- Carries the front of a small floor-running toy, one under each leg; 400,000 a year.
- Its axis is level and fixed, 4.8 mm above the floor. It doesn't swivel.
- It sits in a well 10.4 mm across and 4.1 mm wide, between two plastic shells that close on it from the sides.
- Each shell has a plain bearing hole of 3.2 mm, open to the well. The holes' blind ends lie 9.4 mm apart.
- The toy turns about a point 26 mm behind, so the roller is dragged sideways over the floor.
- Up to 100 N straight down when a child leans on the toy.
- Smooth indoor floors, some dust, no grease.

Sideways dragging and dry bearings both ask for a slippery plastic, so this is acetal, moulded in one piece with its two stub axles. That saves a pin and its assembly.

The axis height fixes the diameter at 9.6 mm. The roller is 3.6 mm wide, which leaves 0.25 mm each side, and its 3 mm tread is crowned by 0.4 mm so that only a narrow band touches and scrubs in a turn.

The stubs are 3 mm, with 0.2 mm of play in the holes, and 2.6 mm long. Under 100 N each carries 50 N about 1.4 mm from the roller's face: 50 x 1.4 / 2.65 = 26 MPa, well under acetal's 65 or so. A ring recess 0.5 mm deep in each flank thins the middle, and a small raised shoulder round each stub keeps the flank off the shell.

CAD program (FreeCAD, mm):

```python
"""Roller, drawn about its own axis z, which lies level in the toy. The middle of its width is at z = 0."""

import FreeCAD as App
import Part
from FreeCAD import Vector

ROLLER_D = 9.6
ROLLER_W = 3.6
STUB_D = 3
STUB_L = 2.6


def make_roller():
    r, h, stub = ROLLER_D / 2, ROLLER_W / 2, ROLLER_W / 2 + STUB_L
    half = [(r - 0.4, h - 0.3), (r - 0.8, h - 0.1), (r - 1.3, h - 0.1), (r - 1.5, h - 0.6), (STUB_D / 2 + 0.8, h - 0.6), (STUB_D / 2 + 0.6, h), (STUB_D / 2 + 0.15, h), (STUB_D / 2, h + 0.2), (STUB_D / 2, stub - 0.3), (STUB_D / 2 - 0.3, stub), (0, stub)]
    points = [Vector(u, 0, v) for u, v in half + [(u, -v) for u, v in half[::-1]]]
    outline = Part.makePolygon(points)
    tread = Part.Arc(points[-1], Vector(r, 0, 0), points[0]).toShape()
    profile = Part.Face(Part.Wire(outline.Edges + [tread]))
    roller = profile.revolve(Vector(0, 0, 0), Vector(0, 0, 1), 360)
    return Part.makeSolid(roller.Shells[0])


result = make_roller()
Part.show(result)
```
